A 240° turn of this shaft closes a three-pole circuit breaker: a spring turns it by a crank, and its cam lifts a roller. Positions are along the shaft, in mm.

- Bearings, bore 25: two one-way bearings from -30 to 0, whose inner rings must not slip; a roller bearing from 199 to 214.
- Between them: a loose sleeve, bore 31.5, from 0 to 35, then hubs with hexagon holes 27.05 across flats, and round spacers between them, up to 198.2. The cam is at 101 to 117.
- Gear wheel: turns freely on its 25 bore, from -55.2 to -30.2.
- Ratchet and flywheel: hexagon holes 21 across flats, from -84.4 to -55.4, clamped by an M8 screw and washer.
- Crank: the same hexagon, 225 to 245, with a 6 mm cross pin at 235.
- Loads: 8 kN from the roller; 4.1 kN from the spring, at 254.
- Life: 10,000 closings, with shocks.
- Output: 300 a year.

Drawn hexagon bar, 27 mm across flats, drives every hub between the bearings without a key, and the hubs simply slide on. The journals are turned and the two end hexagons milled.

The cam bends the shaft most. With the bearings' middles 221.5 mm apart, 8 kN x 124 x 97.5/221.5 = 437 N m, and 437,000/2,050 mm³ = 213 MPa. 42CrMo4, hardened and tempered to 32 HRC, yields at about four times that, which leaves room for shocks. Its journals are ground after hardening.

Each journal has its own fit:

- 25.02 mm grips the one-way bearings, which hold the shaft by friction alone.
- 24.95 mm lets the gear wheel turn, and lets those bearings pass over it.
- 25.01 mm seats the roller bearing.

The hexagon ends 0.8 mm short of the roller bearing, so the shaft is located at one end only and can't jam between the two. The flywheel end stops 0.5 mm inside the hub, so the washer clamps the hub and not the shaft.

CAD program (build123d, mm):

```python
"""Cam shaft, along z. Position 0, the shoulder at the one-way bearings, is z = 43 here."""

from math import cos, dist, pi, radians, sin
from build123d import *

def polar(radius, angle, about=(0, 0)):
    return (about[0] + radius * cos(radians(angle)), about[1] + radius * sin(radians(angle)))


def circle_of(radius, count, first=0):
    return [polar(radius, first + k * 360 / count) for k in range(count)]


FRAME_X = (28, 242)
BEARING_BORE = 25
BEARING_W = 15
JOURNAL_D = BEARING_BORE + 0.01
HEX_X = FRAME_X[0] + BEARING_W
CAM_JOURNAL_D, WHEEL_JOURNAL_D = BEARING_BORE + 0.02, BEARING_BORE - 0.05  # n6 in the one-way bearings, e7 in the gear wheel's bush
SHOULDER_X = FRAME_X[1] - 0.8  # the shaft is located on the gear side, and its hexagon stands clear of the roller bearing
SHAFT_HEX = 27
END_HEX = 21
HEX_PLAY = 0.05
END_TAP = 22
FLYWHEEL_SEAT = 17
RATCHET_T = 12
WHEEL_BUSH_L = 25
WHEEL_X = FRAME_X[0] - BEARING_W - WHEEL_BUSH_L - 0.2
FLYWHEEL_X = WHEEL_X - 0.2 - RATCHET_T
WEB_X = 268
WEB_T = 20
WEB_R = 20
BACK = (0, 1, 0)
STANDING = (Align.CENTER, Align.CENTER, Align.MIN)
CENTRE = [(0, 0)]


def boss(d, z0, z1, at=CENTRE, mode=Mode.ADD):
    with Locations(*[(x, y, z0) for x, y in at]):
        Cylinder(d / 2, z1 - z0, align=STANDING, mode=mode)


def bore(d, z0, z1, at=CENTRE):
    boss(d, z0, z1, at, Mode.SUBTRACT)


def drill(d, depth, way, *starts, mode=Mode.SUBTRACT):
    with Locations(*[Plane(origin=start, z_dir=way).location for start in starts]):
        Cylinder(d / 2, depth, align=STANDING, mode=mode)


def outline(points, plane=Plane.XY):
    """A closed outline; a third number rounds that corner."""
    with BuildSketch(plane) as sketch:
        Polygon(*[point[:2] for point in points], align=None)
        for radius in sorted({point[2] for point in points if len(point) > 2}):
            spots = [point[:2] for point in points if point[2:] == (radius,)]
            fillet([v for v in sketch.vertices() if any(dist((v.X, v.Y), spot) < 1e-4 for spot in spots)], radius)
    return sketch.sketch


def hexagon(flats, z0, z1, mode=Mode.ADD):
    extrude(outline(circle_of(flats / 2 / cos(pi / 6), 6), Plane.XY.offset(z0)), z1 - z0, mode=mode)


def crank_end():
    """The spring side of the shaft: journal, hexagon and pin hole."""
    boss(JOURNAL_D, SHOULDER_X, WEB_X)
    hexagon(END_HEX - HEX_PLAY, WEB_X, WEB_X + WEB_T - 0.5)
    drill(6, 2 * WEB_R, BACK, (0, -WEB_R, WEB_X + WEB_T / 2))


seat, end = FLYWHEEL_X + RATCHET_T, FLYWHEEL_X - FLYWHEEL_SEAT + 0.5
with BuildPart() as shaft:
    hexagon(SHAFT_HEX, HEX_X, SHOULDER_X)
    boss(CAM_JOURNAL_D, HEX_X - 2 * BEARING_W, HEX_X)
    boss(WHEEL_JOURNAL_D, seat, HEX_X - 2 * BEARING_W)
    hexagon(END_HEX - HEX_PLAY, end, seat)
    bore(8, end, end + END_TAP)
    crank_end()

result = shaft.part
```
